- Guides the top of an incubator's outer door, which swings through 141°.
- Datum: the top face of a fixed bracket inside the door's upper edge. The bracket is 5 mm thick, with a 5.5 mm hole on the pivot's axis; a screwdriver reaches it from below.
- The door has a plastic bush of 12.03 mm bore, from 19.5 to 28.5 mm above the datum. Its flange, 20 mm across, is on top.
- The door is set on its lower pivot first, so this one must go in afterwards, from above. It must then keep the door from being lifted off.
- Load: the door's 200 N acts 325 mm from the axis, and its two bushes are 743 mm apart, which gives about 90 N sideways at the bush.
- Touched by hands and wiped with 70 % ethanol.
- 1,500 a year.

Because the door is already standing when this pivot goes in, it is a headed pin: dropped through the bush from above and held by an M5 screw from below. All its faces are round, so it is turned and tapped. Stainless 304 needs no plating, which the bush would rub.

The shank is 11.95 mm, with 0.08 mm of play in the bush. The 20 mm head starts 29 mm above the bracket, 0.5 mm over the bush's flange. The door turns without being clamped, but can't be lifted off.

The side load acts at the middle of the bush, 24 mm up: 90 × 24 = 2,160 N mm. At the foot, round the thread, that is about 18 MPa. The screw has to hold the foot flat, with 2,160/5.5 = 390 N, which is little for M5. Its thread is locked, as the swinging door could otherwise work it loose.

The hole is tapped 13 mm deep and stays blind, so the head is closed and wipes clean.

CAD program (FreeCAD, mm):

```python
"""Upper pivot."""

import FreeCAD as App
import Part
from FreeCAD import Vector

TOP = 815
MID = 440
SHEET = 1
PLINTH_TOP = 57
BLIND, DRILL_POINT = {4: (3.3, 9, 12), 5: (4.2, 13, 17)}, 0.3  # thread: drill, depth tapped, depth drilled; the point per diameter
PIVOT_D = 12
BRACKET_T = 5
STRIKER_DZ = 345
BRACKET_Z = (PLINTH_TOP - SHEET - BRACKET_T / 2, MID + STRIKER_DZ)


def turned(*steps):
    """A round piece along z from its outline [(diameter, z), ...]."""
    points = [Vector(d / 2, 0, z) for d, z in steps]
    profile = Part.Face(Part.makePolygon(points + points[:1]))
    return profile.revolve(Vector(0, 0, 0), Vector(0, 0, 1), 360)


def blind_hole(z, way, m=5):
    """The outline of a tapped hole that enters at z, from the drill's point to its mouth."""
    drill, tapped, drilled = BLIND[m]
    return [(d, z + way * depth) for d, depth in ((0, drilled + DRILL_POINT * drill), (drill, drilled), (drill, tapped), (m, tapped), (m, 0))]


head, d = TOP + 1.5 - BRACKET_Z[1] - BRACKET_T / 2, PIVOT_D - 0.05

result = turned((d - 1, 0), (d, 0.5), (d, head), (20, head), (20, head + 1.2), (18.4, head + 2), (0, head + 2), *blind_hole(0, 1))
Part.show(result)
```
